One ring goes at each end of a servo motor's rotor. It closes off the magnets and gives us metal to remove when the rotor is balanced.

The shaft's seat is 20.03 mm across. At the front a shaft collar, 23 mm across, stands 4 mm ahead of the magnet stack, and the ring fills that space. At the rear there is 4.5 mm of full seat. The magnets are 44.6 mm across outside. A glass tape, 0.3 mm thick, is wound tightly over them and needs 2 mm of the ring to end on. The finished rotor has to pass a 46 mm bore.

Speed is 2,000 rpm, and the rotor gets about 70 K warmer than the shop. The ring must not bleed flux from the magnets' ends. Quantity: 10,000 a year.

Steel would short-circuit the magnets' ends, so the ring is aluminium 6061-T6, turned from tube and parted off. It also drills easily at the balancing machine.

The bore is 20.00 mm, for 0.03 mm of interference. At 150 °C it opens by 23 x 10⁻⁶ x 130 x 20 = 0.06 mm, and the ring slides on without a press. In service aluminium grows more than steel: 70 K takes back about 0.015 mm, and roughly half the grip remains. At 2,000 rpm that is enough for a ring of 13 g.

The outside is 44.6 mm, flush with the magnets, so the tape runs on without a step. The thickness is 4 mm at both ends, to fill the front space and keep one part for both places. The edges are broken by 0.4 mm, so they do not cut the tape.

The part in build123d (millimetres):

```python
"""Balance ring."""

from build123d import *

CORE_SEAT_D = 20
CORE_D = 38.6
MAGNET_T = 3
ROTOR_D = CORE_D + 2 * MAGNET_T
BALANCE_T = 4


def half_section(outline, radius=0, rounded=()):
    """Half the section of a round piece; the corners whose numbers are in rounded get the radius."""
    with BuildSketch(Plane.XZ) as section:
        Polygon(*[(d / 2, z) for d, z in outline], align=None)
        for k in rounded:
            fillet(section.vertices().sort_by_distance((outline[k][0] / 2, outline[k][1], 0))[0], radius)
    return section.sketch


def ring_outline(bore, outside, length, edge):
    """A plain ring with its four edges broken."""
    return [(bore + 2 * edge, 0), (outside - 2 * edge, 0), (outside, edge), (outside, length - edge),
            (outside - 2 * edge, length), (bore + 2 * edge, length), (bore, length - edge), (bore, edge)]


BALANCE_OUTLINE = ring_outline(CORE_SEAT_D, ROTOR_D, BALANCE_T, 0.4)

with BuildPart() as ring:
    revolve(half_section(BALANCE_OUTLINE), Axis.Z)

result = ring.part
```
